We need 1,000 of these a year: the ISO-K100 end of a vacuum spool. Measure everything from the sealing face.

- **Standard end:** 130 mm outside, 12 mm thick, flat face, centring seat 102 mm in diameter and clear for 4.5 mm.
- **Claw clamps:** they hook in from the back, inside 125 mm diameter, on a flat floor at 10 mm, at least 5 mm wide.
- **Wire ring:** 3 mm wire, half sunk in the rim, centred at 5 mm.
- **Tube:** 304 stainless, 108 mm outside, 102 mm bore, 0.5 mm outer chamfer. Its square end stands at 6.5 mm and pushes with up to 1.3 kN or pulls with 2.0 kN.

The joint to the tube must be helium-tight, with no gap open to the vacuum. Keep a 100 mm bore clear. Service is 1×10⁻⁸ mbar to 1.5 bar absolute, dry gases, baked at 150 °C.

The tube is 304, so the flange is too, and the two can be fused by TIG from the vacuum side. That closes the socket gap to the vacuum and leaves it open to the air.

A 3 mm wide pool on the seam at 6.5 mm reaches forward to 5 mm, just clear of the 4.5 mm seat. Between seat and seam I leave a lip 1.5 mm wide and 0.5 mm high, which melts in place of filler wire. The seat is turned to 102.2 mm because the weld should shrink it by an estimated 0.1 to 0.2 mm.

The socket is 108.3 mm across and 3.5 mm deep. The claw recess runs flat into it, so no face groove has to be cut, and a 2.5 mm outer lip holds the claws.

At 1,000 a year a forging die does not pay, so it is turned from hollow bar. Recess and socket corners have a 0.5 mm radius for the tool's nose.

CAD program (build123d, mm):

```python
"""Flange. The sealing face lies on z = 0, and the tube enters from above."""

from build123d import *

FLANGE_D = 130
FLANGE_T = 12
SEAT_D = 102.2  # takes the lip of an ISO100 centring ring; the weld draws it in to about 102
SEAT_DEPTH = 5  # keeps the standard's 4.5 clear of the weld
WELD_LIP_W = 1.5  # between seat and seam: half the weld's width, so that all of it melts into the bead
WELD_LIP_H = 0.5
RECESS_D = 125  # flat right up to the tube; ISO-K claw clamps hook behind the lip that it leaves
RECESS_DEPTH = 2  # ISO-K100 claw groove
GROOVE_R = 1.5  # takes the wire ring of an ISO-F bolt collar
GROOVE_Z = 5
GROOVE_BLEND = 0.3
SOCKET_D = 108.3  # takes the tube
CORNER_R = 0.5  # inside corners of recess and socket
RIM_CHAMFER = 0.5
EDGE_BREAK = 0.2
WELD_LIP_D = SEAT_D - 2 * WELD_LIP_H
SHOULDER_Z = SEAT_DEPTH + WELD_LIP_W  # the socket's floor, on which the tube stands
RECESS_Z = FLANGE_T - RECESS_DEPTH
SOCKET_DEPTH = RECESS_Z - SHOULDER_Z


def rims(piece, d):
    """The circular edges of diameter d, lowest first."""
    circles = piece.edges().filter_by(GeomType.CIRCLE)
    return circles.filter_by(lambda edge: abs(2 * edge.radius - d) < 0.01).sort_by(Axis.Z)


with BuildPart() as flange:
    with BuildSketch():
        Circle(FLANGE_D / 2)
        Circle(WELD_LIP_D / 2, mode=Mode.SUBTRACT)
    extrude(amount=FLANGE_T)
    # Centring seat, which runs out at 45 degrees onto the weld lip
    with BuildSketch(Plane.XZ):
        Polygon((WELD_LIP_D / 2, 0), (SEAT_D / 2, 0), (SEAT_D / 2, SEAT_DEPTH),
                (WELD_LIP_D / 2, SEAT_DEPTH + WELD_LIP_H), align=None)
    revolve(axis=Axis.Z, mode=Mode.SUBTRACT)
    # Claw recess
    with BuildSketch(Plane.XY.offset(RECESS_Z)):
        Circle(RECESS_D / 2)
    extrude(amount=RECESS_DEPTH, mode=Mode.SUBTRACT)
    # Tube socket
    with BuildSketch(Plane.XY.offset(SHOULDER_Z)):
        Circle(SOCKET_D / 2)
    extrude(amount=SOCKET_DEPTH, mode=Mode.SUBTRACT)
    # Wire ring groove
    with Locations((0, 0, GROOVE_Z)):
        Torus(FLANGE_D / 2, GROOVE_R, mode=Mode.SUBTRACT)
    fillet(rims(flange, FLANGE_D)[1:-1], GROOVE_BLEND)
    # Corners and edges
    fillet([rims(flange, d)[0] for d in (RECESS_D, SOCKET_D)], CORNER_R)
    chamfer([rims(flange, FLANGE_D)[end] for end in (0, -1)], RIM_CHAMFER)
    chamfer([rims(flange, SEAT_D)[0], rims(flange, SOCKET_D)[-1], rims(flange, RECESS_D)[-1]], EDGE_BREAK)

result = flange.part
```
